The iron core of a linear motor's coil is a stack 40 mm high that leads flux between two magnet tracks, whose covers stand 48.3 mm either side of its centre line and need a running gap of 1.4 mm; 500 stacks, or 40,000 sheets, are needed a year. With the core's middle as datum, 18 bobbins a side slide on at 20 mm pitch, each 28.5 mm long with a bore 8.8 mm wide at its waist, and the stack hangs on 18 M5 bolts at the same pitch and two 6 mm dowels at ±183 mm. About 0.54 mWb passes through each tooth and reverses at up to 69 Hz, and the core's ends should cog as little as possible.

Alternating flux calls for thin sheet, here 0.5 mm M400-50A. Each layer is one piece, like a fish bone, so no joint crosses the flux. At 40,000 a year a compound die pays, and it pierces and blanks in one stroke, which keeps holes and teeth true to each other.

The teeth span 93.8 mm and are 8.5 mm wide, which gives 0.54 mWb / (8.5 × 40 mm²) = 1.6 T. They stand 29.4 mm out of a 35 mm spine, so a bobbin ends 0.9 mm short of the tip. The slots are open, because the bobbins come on wound.

The 5.5 mm bolt holes lie on the teeth's middles, where the loop between two bolts links least flux. One dowel hole is round, 6.1 mm. The other is 0.5 mm longer, for the error in the dowels' spacing. Short teeth, 4 mm wide and 80 mm across, soften the core's ends.

The model, in CadQuery:

```python
"""Lamination."""

import cadquery as cq

CLEARANCE = {3: 3.4, 4: 4.5, 5: 5.5, 8: 9}
POLE_PITCH = 22.5
YOKE_SPACING = 111.8  # the locating step of the machine's base
COVER_DEPTH = 7.6
TEETH = 18
TOOTH_PITCH = POLE_PITCH * 8 / 9
TOOTH_W = 8.5
SPINE_W = 35  # short teeth, wound out to their tips, keep the slots' leakage from saturating them at peak current
END_TOOTH_W, END_TOOTH_SPAN = 4, 80  # short unwound teeth cut the end cogging from 50 N to 10
CORE_L = TEETH * TOOTH_PITCH + TOOTH_PITCH - TOOTH_W + 2 * END_TOOTH_W
AIR_GAP = 1.4  # to each cover
BODY_W = YOKE_SPACING - 2 * (COVER_DEPTH + AIR_GAP)
LAMINATION_T = 0.5
LAMINATION_R = 0.5
CORE_BOLT = 5
DOWEL_XS = (-183, 183)
DOWEL_SLIP = 6.1  # in the laminations
DOWEL_SLOT = 0.5  # the second hole is this much longer, for the error in the dowels' spacing

lamination = (
    cq.Workplane("XY")
    .rect(CORE_L, SPINE_W)
    .extrude(LAMINATION_T)
    .rarray(TOOTH_PITCH, 1, TEETH, 1)
    .rect(TOOTH_W, BODY_W)
    .extrude(LAMINATION_T)
    .rarray(CORE_L - END_TOOTH_W, 1, 2, 1)
    .rect(END_TOOTH_W, END_TOOTH_SPAN)
    .extrude(LAMINATION_T)
    .edges("|Z")
    .fillet(LAMINATION_R)
)
lamination = (
    lamination
    .rarray(TOOTH_PITCH, 1, TEETH, 1)  # on the teeth's middles, where the loop between two bolts links least flux
    .circle(CLEARANCE[CORE_BOLT] / 2)
    .cutBlind(LAMINATION_T)
    .pushPoints([(DOWEL_XS[0], 0)])
    .circle(DOWEL_SLIP / 2)
    .cutBlind(LAMINATION_T)
    .pushPoints([(DOWEL_XS[1], 0)])
    .slot2D(DOWEL_SLOT + DOWEL_SLIP, DOWEL_SLIP)
    .cutBlind(LAMINATION_T)
)

result = lamination
```
